This rod raises the boom of a rock breaker, in a cylinder of 110 mm bore and 130 mm outside. The pins are 1,937 mm apart when it is fully out, and it then pushes with up to 228 kN; it must also pull at least 100 kN at 210 bar. Gland, seals and stop tube are bored to suit the rod, and the same gland and seals must serve two longer cylinders, up to 2,435 mm between pins at 190 kN, with a factor of 3.5 against buckling. One end is welded right through to an eye with a face of 80 × 70 mm, which is bevelled for the weld. The other, 932 mm away, bears on a shoulder in the stop tube and takes an M36 × 2 stud that reaches 41 mm in and is tightened to 250 kN. Grit settles on the rod as it works. Build 40 a year.

Buckling of the longest cylinder sets the diameter. A bare 70 mm rod over 2,435 mm buckles at π²EI/L² = 412 kN; with the barrel stiffening much of that length I estimate about 690 kN, a factor of 3.6 at 190 kN. At 70 mm the annulus is still 5,655 mm², which pulls 119 kN. The rod's end also just fits the eye's 70 mm face, so it can be welded all round.

C45 bar is strong enough: 228 kN alone is 81 MPa where the stud's thread is cut out of it. The stud's 250 kN comes on top at the end face, which then carries at most 478 kN on 2,666 mm², or 179 MPa, against a yield point of about 305 MPa. It is sawn, faced square to 932 mm and tapped, then ground and hard chromed once the eye is on, so that welding can't spoil the surface that the seals run on. C45 can crack beside a weld, so rod and eye are preheated to about 250 °C and cool slowly afterwards.

The thread is 45 mm deep, 4 mm more than the stud needs, in a blind hole, so no oil passes and no seal is needed. The end has only a slight cone, 0.9 mm off the diameter over 2.5 mm, which leaves a broad face to bear on the shoulder. The seals go on over a separate fitting cone.

The part in build123d (millimetres):

```python
"""Lift cylinder rod."""

from types import SimpleNamespace as Sizes
from typing import NamedTuple
from build123d import *

PIN_PLAY = 0.08  # comes off the rod's diameter
ARM = Sizes(bore=110, tube=130, rod=70, neck=95, back=95, cap=47, piston=70, pilot=46, stud=(36, 36, 41), spear=30, spear_length=22, spear_play=0.2, head=150, seat_d=116,
            thread=125, nose=12, chamber=38, seat=18, screwed=36, flange=12, guides=(30, 58), seal_w=7.5, seal_h=10, port=22, spot=34)
LIFT_CYLINDER = Sizes(name="Lift", size=ARM, tube=863, rod=932, stop=85, collar=5, bar=(210, 210))
ROD_LEAD = (0.9, 2.5)  # only ground, so the gland comes up to it over a fitting cone that is screwed into the rod
FINE_PITCH = 2
COARSE = {6: 1, 8: 1.25, 10: 1.5, 12: 1.75, 16: 2, 20: 2.5, 24: 3, 30: 3.5}


def section(*points):
    """Half the section of a turned piece, as (diameter, z)."""
    with BuildSketch(Plane.XZ) as sketch:
        with BuildLine():
            Polyline([(d / 2, z) for d, z in points], close=True)
        make_face()
    return sketch.sketch


class Drilled(NamedTuple):
    """A drilled hole: depth to the drill's shoulder, and its thread if it has one."""
    at: tuple
    along: tuple
    d: float
    depth: float
    thread: float = 0
    pitch: float = 0
    threaded: float = 0


class Recess(Drilled):
    """A shallow, milled hole with a flat floor."""


def tapped(at, along, thread, threaded, pitch=None, depth=None):
    pitch = pitch or COARSE[thread]
    return Drilled(at, along, round(thread - pitch, 1), depth or threaded + 3 * pitch, thread, pitch, threaded)


def drill(holes):
    """Takes the holes out of the piece that is being built."""
    for hole in holes:
        mouth = [(hole.thread, 0), (hole.thread, hole.threaded), (hole.d, hole.threaded)] if hole.thread else [(hole.d, 0)]
        shape = section((0, 0), *mouth, (hole.d, hole.depth), (0, hole.depth + (0 if isinstance(hole, Recess) else 0.3 * hole.d)))
        revolve(Plane(hole.at, z_dir=hole.along).location * shape, Axis(hole.at, hole.along), mode=Mode.SUBTRACT)


def rod_holes(size):
    thread, _, screwed = size.stud
    return [tapped((0, 0, 0), (0, 0, 1), thread, screwed + 2 * FINE_PITCH, FINE_PITCH)]


cylinder = LIFT_CYLINDER

shank = cylinder.size.rod - PIN_PLAY
with BuildPart() as rod:
    revolve(section((0, 0), (shank - ROD_LEAD[0], 0), (shank, ROD_LEAD[1]), (shank, cylinder.rod), (0, cylinder.rod)))
    drill(rod_holes(cylinder.size))

result = rod.part
```
